An electric actuator steers a tracked vehicle by pulling up a lever on the end of a spindle. The lever is fixed to a hub of 32 mm outside diameter, whose axis is the datum. The actuator's 10 mm clevis pin acts 120 mm to the side, with up to 350 N at right angles to the lever. When released, the lever must come to rest against the side of a 16 mm round screw head, centred 16 mm towards the actuator and 36.3 mm above the axis. From there it swings up by 25 degrees, and by 10 more as the brake behind it wears. It works outdoors in rain and mud; the same lever should serve left and right, 400 a year in all.

All the forces lie in one plane, so the lever is a flat S355 plate, laser-cut and welded to its hub. Being flat, it can be turned over for the other side.

It is 8 mm thick and loaded on edge. The arm is 24 mm deep; where it widens towards the hub, 34 mm from the axis, it sees 350 × 86 / (8 × 24² / 6) = 39 MPa. That leaves plenty for knocks from branches.

Round the 32.2 mm hub hole the plate widens to about 23 mm from the axis. The outer end is rounded about the 10 mm clevis hole, with some 7 mm of steel round it.

A lug 16 mm wide rises to 44 mm above the axis. Its flank lies 8 mm from the centre line and meets the screw head, whose side is also at 16 − 8 = 8 mm. Pulling the lever up swings the lug away from the screw, but brings the arm's upper edge, 12 mm from the centre line, towards it. At the full 25 + 10 = 35 degrees, 36.3 × cos 35° − 16 × sin 35° − 12 − 8 leaves just over 0.5 mm between them; just short of 36 degrees they touch. The rest thus allows the stroke asked for, and hardly any more.

The part in CadQuery (millimetres):

```python
"""Steering lever. Loaded on edge; the lug over the hub rests on a stop screw."""

import cadquery as cq

MEDIUM = 8
CLEVIS_D = 10
STOP_HEAD = 16
STEERING_LEVER_L = 120
HUB_OD = 32

end, lug = STEERING_LEVER_L + 12, STOP_HEAD / 2
shape = [(-23, -23, 22), (14, -23, 22), (34, -12, 20), (end, -12, 10), (end, 12, 10), (22, 12, 4), (lug, 21.5, 2), (lug, 44, 4), (-lug, 44, 4), (-23, 10, 22)]

plate = cq.Workplane("XY").polyline([(x, y) for x, y, r in shape]).close().extrude(MEDIUM)
for x, y, r in shape:
    plate = plate.edges(cq.selectors.NearestToPointSelector((x, y, MEDIUM / 2))).fillet(r)

result = (
    plate.faces(">Z")
    .workplane(origin=(0, 0, 0))
    .hole(HUB_OD + 0.2)
    .faces(">Z")
    .workplane(origin=(STEERING_LEVER_L, 0, 0))
    .hole(CLEVIS_D)
)
```
